Four drawers in a jewelry chest, two wide and two small, each slide on the lower edges of their two sides: 80,000 sides a year. All run in openings 54 mm high. Measure depth from the drawer's rear face and height from its lower edge.

The drawer's back has a pocket for the side that ends at depth 2.5, and the front has one that ends at depth 122; both are 5 mm wide and 53 mm high. A 3 mm floor panel, with its upper face at 7.1 mm, reaches 2.2 mm past the side's inner face. With a loaded wide drawer drawn 70 mm, each side bears on the case's edge with 2.3 N below, and the drawer's back presses its rear end down with 0.4 N. It must slide easily by hand and not stick in damp summers.

One piece for all eight places in the chest is the main aim at this volume. The groove for the floor runs the full length, so the side has no front or rear end and fits left or right. The pockets in the front and back hide the groove's ends.

Pine, 5 mm thick, fills the pockets and is ample for a few newtons. The board is 119.5 x 53 mm, with the grain lengthwise. Swelling then adds about 0.4 mm to the height and takes up less than half of the 1 mm play.

The groove is 3.2 mm wide and 2.5 mm deep, which leaves half the thickness behind it and 4 mm of wood below to run on. The side is sawn to length and grooved in one pass. It gets wax and no lacquer, to bring friction down to about 0.2.

The part in CadQuery (millimetres):

```python
"""Drawer side, lying with its grooved inner face up: x runs along its length and y up its height, both from the middle, so the lower edge is at y = -26.5; z is from the outer face."""

import cadquery as cq

CASE_D = 127
BACK_T = 3
ROW_H = 54
FIT = 0.2  # glue room in a dado or groove
INNER_D = CASE_D - BACK_T
PLAY = 0.5
PROUD = 1
FRONT_T = 8
WALL_T = 5
FLOOR_T = 3
FRONT_REBATE, GROOVE, GROOVE_LIP = 5, 2.5, 4
DRAWER_H, DRAWER_D = ROW_H - 2 * PLAY, INNER_D + PROUD
WALL_L = DRAWER_D - (FRONT_T - FRONT_REBATE) - (WALL_T - GROOVE)
GROOVE_W = FLOOR_T + FIT
GROOVE_Y = -DRAWER_H / 2 + GROOVE_LIP + GROOVE_W / 2

wall = (
    cq.Workplane("XY")
    .box(WALL_L, DRAWER_H, WALL_T, centered=(True, True, False))
    .faces(">Z")
    .workplane(origin=(0, 0, WALL_T))
    .center(0, GROOVE_Y)
    .rect(WALL_L, GROOVE_W)
    .cutBlind(-GROOVE)
)

result = wall
```
